- One of two hinged blades on a small drone's rotor that turns anticlockwise, seen from above.
- Datum: the blade's pivot, on the motor's flat pad. The pivot is 5 mm from the rotor's axis, and the other blade's pivot lies opposite, 10 mm away.
- Pivot screw: shoulder 2.5 mm across and 3.6 mm long, then a head 4.6 mm across and 0.8 mm thick. The blade must swing freely on it and fold back by hand.
- The drone's body comes within 62.5 mm of the rotor's axis.
- Hover: 0.56 N per rotor at 9,000 rpm, for as little power as possible. Maximum: 1.4 N at 14,000 rpm.
- It will hit grass and fingers, outdoors, 0 to 40 °C.
- Needed: 240,000 a year.

Hover power falls as the rotor grows, so the blade takes nearly all the room: 55 mm from pivot to tip makes a rotor 120 mm across and leaves 2.5 mm to the body.

At 14,000 rpm a blade of about 1 g, with its centre some 28 mm out, pulls on its pivot with 0.001 × 1466² × 0.028 = 60 N. The root's section is about 9 mm², so that is 7 MPa. Strength is easy; stiffness of a thin blade is not. That calls for glass-filled nylon, moulded from a gate at the hub so that the fibres run outwards.

The section is cambered, with a round nose and a trailing edge of 0.25 mm. Pitch eases from 17.5° inboard to 10° at the tip, and thickness from 1.9 to 0.85 mm.

The hub is 6.4 mm across, so two fit side by side on pivots 10 mm apart. Its bore is 2.7 mm. The seat for the screw's head is 3.4 mm up, which leaves 0.2 mm of end play under the 3.6 mm shoulder.

The model, in CadQuery:

```python
"""Propeller blade CCW."""

import math
import cadquery as cq

DRAFT = 1.0
BLADE_HUB_D = 6.4
BLADE_HUB_H = 4.4
BLADE_SPLIT = 2.2
BLADE_PLAY = 0.2
SHOULDER_D, BLADE_HEAD_D, BLADE_HEAD_H, BLADE_HUB_R = 2.5, 4.6, 0.8, 0.4
TRAILING_T, TAPER = 0.25, 1.0  # the trailing edge, and the length over which the section closes on it
NOSE_SHARE, CAMBER, STATIONS = 0.2, 0.04, (0, 0.02, 0.07, 0.15, 0.26, 0.38, 0.52, 0.66, 0.79, 0.9, 1)  # as shares of the chord
BLADE = [(1.6, -2.7, 2.7, 11, 1.9), (8, -5.3, 4.7, 16.5, 1.5), (16, -7.4, 6.0, 17.5, 1.3), (25, -8.3, 6.4, 16, 1.2),
         (35, -7.9, 6.0, 14, 1.1), (45, -6.2, 4.8, 12, 1.0), (55, -3.3, 2.7, 10, 0.85)]
BLADE_TIP_R = 1.5


def slope(degrees):
    return math.tan(math.radians(degrees))


def camber_point(row, share):
    """On the mean line of a blade's section, that share of the chord behind the leading edge."""
    r, trailing, leading, pitch, _ = row
    y = leading + share * (trailing - leading)
    return cq.Vector(r, y, BLADE_SPLIT + y * slope(pitch) + 4 * CAMBER * (leading - trailing) * share * (1 - share))


def aerofoil(row):
    """An elliptic nose, a cambered middle, and a tail that tapers to a fine edge."""
    points, chord = [], row[2] - row[1]
    for k in range(1 - len(STATIONS), len(STATIONS)):
        share = STATIONS[abs(k)]
        nose, taper = max(1 - share / NOSE_SHARE, 0), share * math.exp((share - 1) * chord / TAPER)
        half = (row[4] * math.sqrt(1 - nose ** 2) - (row[4] - TRAILING_T) * taper) / 2
        points.append(camber_point(row, share) + cq.Vector(0, 0, math.copysign(half, k)))
    return cq.Wire.assembleEdges([
        cq.Edge.makeSpline(points, parameters=list(range(len(points)))),
        cq.Edge.makeLine(points[-1], points[0]),
    ])


def make_blade_ccw():
    hub_r = BLADE_HUB_D / 2
    hub = (
        cq.Workplane("XZ")
        .polyline([
            (0, 0),
            (hub_r - BLADE_SPLIT * slope(DRAFT), 0),
            (hub_r, BLADE_SPLIT),
            (hub_r - (BLADE_HUB_H - BLADE_SPLIT) * slope(DRAFT), BLADE_HUB_H),
            (0, BLADE_HUB_H),
        ])
        .close()
        .revolve(360, (0, 0, 0), (0, 1, 0))
        .faces(">Z").edges().fillet(BLADE_HUB_R)
    )

    tip, trailing, leading = BLADE[-1][:3]
    corners = [(0, -30), (tip - 10, trailing - 4.2), (tip - 0.1, trailing - 0.1),
               (tip - 0.1, leading + 0.1), (tip - 10, leading + 3.4), (0, 30)]
    outline = (
        cq.Workplane("XY", origin=(0, 0, -5))
        .polyline(corners).close()
        .extrude(15)
        .edges("|Z").edges(">X").fillet(BLADE_TIP_R)
    )

    shoulder = cq.Workplane("XY", origin=(0, 0, -1)).circle((SHOULDER_D + 0.2) / 2).extrude(BLADE_HUB_H + 1)
    head = (
        cq.Workplane("XY", origin=(0, 0, BLADE_HUB_H - BLADE_HEAD_H - BLADE_PLAY))
        .circle((BLADE_HEAD_D + 0.3) / 2)
        .extrude(BLADE_HEAD_H + BLADE_PLAY)
    )

    return (
        cq.Workplane(obj=cq.Solid.makeLoft([aerofoil(row) for row in BLADE]))
        .intersect(outline)
        .union(hub)
        .cut(shoulder)
        .cut(head)
    )


result = make_blade_ccw()
```
